- Job: one of the two side discs that keep a toothed belt on the pulley of a winding spindle.
- Pulley, in aluminium 6061: the toothed rim is 110.7 mm across and 22 mm wide, with grooves down to 103.9 mm. A hub 89.8 mm across stands 3 mm beyond each side of the rim.
- Belt: 20 mm wide; its back runs on a diameter of 115.1 mm.
- A fixed sheet guard passes 62.5 mm from the spindle's axis.
- Motion: swings of 30° in about 18 ms, there and back, 500 times a minute. The drive's torque goes into accelerating what turns.
- Side thrust from the belt: about 40 N, estimated as 5 % of the 800 N that it may pull.
- Dry, indoors, in shifts.
- Quantity: 160 a year.

A flat ring does this job: 118 mm outside, 90 mm inside and 2 mm thick. It is laser-cut from 5052 aluminium sheet, as 160 a year don't call for a stamping die.

The outside stands 1.4 mm above the belt's back, so the belt can't climb over it, and stays 3.5 mm clear of the guard. Only the outer 3.7 mm overhangs the toothed rim, so the belt's side thrust acts close to where the ring is backed.

The bore slips over the hub with 0.2 mm of play. Of the hub's 3 mm, the ring takes 2 mm. The last 1 mm is rolled over its edge and holds it without screws.

Aluminium keeps the swinging mass low: π/4 × (118² − 90²) × 2 mm³ weighs 25 g, against 72 g in steel, and the inertia falls in the same ratio.

The ring is tumbled after cutting, because a burr would fray the belt's edge.

CAD program (FreeCAD, mm):

```python
"""Pulley flange."""

import FreeCAD as App
import Part
from FreeCAD import Vector

PULLEY_HUB = 90
PULLEY_FLANGE = (118, 2)

diameter, thickness = PULLEY_FLANGE
flange = Part.makeCylinder(diameter / 2, thickness)
bore = Part.makeCylinder(PULLEY_HUB / 2, thickness + 2, Vector(0, 0, -1))

result = flange.cut(bore)
Part.show(result)
```
